Design the outer wall of a bench-top Dewar flask's casing. Heights are from the bench.

At the foot it must hold a tray-shaped steel floor, 0.38 thick and Ø123.04, skirt down. The floor's top face is at 6.8 and its skirt ends at 0.76; the bend between them has an inside radius of 1. The floor carries 20 N and must move neither up nor down. A soft foam pad of Ø122 stands on it.

At the top a rubber ring plugs the space between wall and glass. Its lip lies on your top edge at 294. Its leg reaches 11 down and is Ø123.74 when free; it needs 0.25 of squeeze a side. From 6 below the lip the leg steps in by 0.6, and something there should keep it from creeping out.

Nitrogen splashes and wet benches are normal. We need 300 a year, with almost no tooling money.

A drawn can this tall needs large tools, so I roll the wall from 0.38 mm galvanised DX51D, laser cut and butt welded flush along its length, then lacquered. The outside is Ø124, which gives a bore of 123.2 and the 0.25 squeeze on the rubber.

Two shallow grooves, 3 wide and 0.6 deep, do the holding. The lower one starts 6 above the bench and stops the floor from rising. The upper one ends 6 below the top edge, where the rubber steps in, and bites the leg. Their edges are blended at R0.8, so the sheet and its coating aren't creased.

Below the lower groove the wall closes in by 0.1 onto the floor's skirt. The edge then rolls under it on a 0.76 outside radius, a little past a half turn, until it bites the skirt from inside. That keeps the floor from dropping out, without screws, and gives a smooth foot to stand on. The zinc protects the steel where rolling strains the lacquer.

The part in CadQuery (millimetres):

```python
"""Shell. Rolled sheet with two grooves: the lower one stops the floor, the upper one bites the rubber."""

from math import acos, cos, hypot, radians, sin
import cadquery as cq

CASE_R, CASE_H = 62, 294
GROOVE_W, GROOVE_DEPTH, GROOVE_FROM_END, GROOVE_BLEND = 3, 0.6, 6, 0.8
SHEET = 0.38  # stock gauge
FLOOR_PLAY = 0.1  # a side: the lacquered floor slips in, and the seaming roller closes the shell onto it
HEM_R, HEM_LEAN = 2 * SHEET, 9  # the shell's edge is rolled on past a half turn, until it bites the skirt
HEM_L = SHEET / sin(radians(HEM_LEAN))
FOOT_R = CASE_R - FLOOR_PLAY

grooves = (FOOT_R, GROOVE_FROM_END), (CASE_R, CASE_H - GROOVE_FROM_END - GROOVE_W)


def polar(center, radius, angle):
    return center[0] + radius * cos(angle), center[1] + radius * sin(angle)


def groove_arcs(r, z):
    """Blend, groove, blend, from the bottom up: (center, radius, from angle, to angle).
    Angles are those of the outward normal; a hollow arc has a negative radius."""
    dx = CASE_R - r
    chord = hypot(dx, GROOVE_W)
    radius = (chord**2 / 4 + GROOVE_DEPTH**2) / (2 * GROOVE_DEPTH)
    rise = (radius - GROOVE_DEPTH) / chord
    center = (r + CASE_R) / 2 + rise * GROOVE_W, z + GROOVE_W / 2 - rise * dx
    reach = radius + GROOVE_BLEND
    a = acos((center[0] - r + GROOVE_BLEND) / reach)
    b = -acos((center[0] - CASE_R + GROOVE_BLEND) / reach)
    return [
        (polar(center, -reach, a), GROOVE_BLEND, 0, a),
        (center, -radius, a, b),
        (polar(center, -reach, b), GROOVE_BLEND, b, 0),
    ]


def draw(outline, bends, depth):
    """Straight to each bend and round it, at a depth below the outside."""
    for bend in bends:
        center, radius, start, _ = bend[0]
        outline = outline.lineTo(*polar(center, radius - depth, start))
        for center, radius, start, end in bend:
            outline = outline.threePointArc(
                polar(center, radius - depth, (start + end) / 2),
                polar(center, radius - depth, end),
            )
    return outline


hem_center, hem_start = (FOOT_R - HEM_R, HEM_R), radians(-180 - HEM_LEAN)


def hem_tip(depth):
    x, z = polar(hem_center, HEM_R - depth, hem_start)
    return x + HEM_L * sin(hem_start), z - HEM_L * cos(hem_start)


outside = [[(hem_center, HEM_R, hem_start, 0)]] + [groove_arcs(r, z) for r, z in grooves]
inside = [[(c, r, end, start) for c, r, start, end in reversed(bend)] for bend in reversed(outside)]

# laser butt weld, flush, along the back
profile = draw(cq.Workplane("XZ").moveTo(*hem_tip(0)), outside, 0)
profile = profile.lineTo(CASE_R, CASE_H).lineTo(CASE_R - SHEET, CASE_H)
profile = draw(profile, inside, SHEET).lineTo(*hem_tip(SHEET)).close()

result = profile.revolve(360, (0, 0, 0), (0, 1, 0))
```
